This arm carries one road wheel of a small tracked robot and takes the pull of the spring that holds the robot up. Positions are from its pivot at ride height, x forward and y up, in mm.

- Pivot: a flanged ball bearing, 11 outside and 4 wide, flange 12.5 × 1 on the outer face.
- A loose plastic ring, 12 inside and 16 outside, lies behind the arm's inner face with 0.4 of play, and keeps the arm on its bearing.
- Wheel axle: foot 10 across, held by an M4 screw, at (18.4, −18.4).
- Spring hook: wire of up to 1 mm, at (0, 19), pulling with up to 38 N.
- When the wheel hangs, the arm's front edge rests on a round stop 5.5 across. In these same axes, turned with the arm, its centre is then at (7.5, 13.4).
- Wheel load: up to 26 N, 25 mm outboard of the arm, with the wheel's leg nearly level.
- The same piece serves both sides of the robot.
- 12,000 a year, for indoor use.

At 12,000 a year a flat arm pays for a die, so I stamp it from 2 mm aluminium 5052-H32. The hub is 16 mm across, as wide as the plastic ring, which touches it only if the arm creeps inward. The bearing's seat is reamed to 10.98 for a light press. Both its edges are chamfered, so the bearing can go in from either face and one piece fits left and right.

The wheel's load twists the leg: 26 N × 25 mm = 650 N mm. Just inside the axle's foot the leg is about 12 mm wide, which gives 3.3 × 650 / (12 × 2²) = 45 MPa in shear, well within this alloy.

The spring's lever tapers from the hub to a 3 mm radius round a 2 mm eye, which leaves 2 mm of metal outside the hook. Its straight front edge passes 2.75 mm from the stop's centre, so it just touches the stop. The axle's screw gets a 4.2 mm hole.

The part in FreeCAD (millimetres):

```python
"""Swing arm. From its pivot, turned 45° up from ride height: the wheel's leg along x, and the spring's lever."""

import math
import FreeCAD as App
import Part
from FreeCAD import Vector

T = 2  # all plates
M4_CLOSE = 4.2
LEAD_IN = 0.3
BEARINGS = {"F693": (3, 8, 4, 9.5, 0.9), "F623": (3, 10, 4, 11.5, 1), "MF106": (6, 10, 3, 11.2, 0.6), "F694": (4, 11, 4, 12.5, 1)}
SEAT = {kind: size[1] - (0.01 if kind == "MF106" else 0.02) for kind, size in BEARINGS.items()}
SWING_L, SWING_ANGLE, LEVER_L = 26, -45, 19
SWING_HUB, WHEEL_TIP, LEVER_TIP, EYE_D = 8, 5.5, 3, 2


def polar(radius, angle, centre=Vector(0, 0, 0)):
    return centre + Vector(radius * math.cos(math.radians(angle)), radius * math.sin(math.radians(angle)), 0)


def arc(radius, start, end, centre=Vector(0, 0, 0)):
    return Part.Arc(*[polar(radius, angle, centre) for angle in (start, (start + end) / 2, end)]).toShape()


def holes(shape, d, *centres):
    return shape.cut([Part.makeCylinder(d / 2, T + 2, centre - Vector(0, 0, 1)) for centre in centres])


def lead_in(shape, d, *mouths, edge=LEAD_IN):
    """Chamfers a bore; a mouth is its centre and the way out."""
    return shape.cut([Part.makeCone(d / 2, d / 2 + edge, edge, centre - way * edge, way) for centre, way in mouths])


Z = Vector(0, 0, 1)

wheel = Vector(SWING_L, 0, 0)
lever_angle = 90 - SWING_ANGLE
lever = polar(LEVER_L, lever_angle)

# each leg's sides are tangent to the hub and to its tip
wheel_lean = math.degrees(math.acos((SWING_HUB - WHEEL_TIP) / SWING_L))
lever_lean = math.degrees(math.acos((SWING_HUB - LEVER_TIP) / LEVER_L))

# the inner sides of the two legs meet just outside the hub
low, high = lever_angle - lever_lean, wheel_lean
crotch = polar(SWING_HUB / math.cos(math.radians((high - low) / 2)), (low + high) / 2)

hub_arc = arc(SWING_HUB, lever_angle + lever_lean, 360 - wheel_lean)
wheel_arc = arc(WHEEL_TIP, -wheel_lean, wheel_lean, wheel)
lever_arc = arc(LEVER_TIP, lever_angle - lever_lean, lever_angle + lever_lean, lever)
outline = Part.Wire([
    hub_arc,
    Part.makeLine(polar(SWING_HUB, -wheel_lean), polar(WHEEL_TIP, -wheel_lean, wheel)),
    wheel_arc,
    Part.makeLine(polar(WHEEL_TIP, wheel_lean, wheel), crotch),
    Part.makeLine(crotch, polar(LEVER_TIP, lever_angle - lever_lean, lever)),
    lever_arc,
    Part.makeLine(polar(LEVER_TIP, lever_angle + lever_lean, lever), polar(SWING_HUB, lever_angle + lever_lean)),
])

arm = Part.Face(outline).extrude(Z * T)
arm = holes(arm, SEAT["F694"], Vector(0, 0, 0))
arm = holes(arm, M4_CLOSE, wheel)
arm = holes(arm, EYE_D, lever)
arm = lead_in(arm, SEAT["F694"], (Vector(0, 0, T), Z), (Vector(0, 0, 0), -Z))

result = arm
Part.show(result)
```
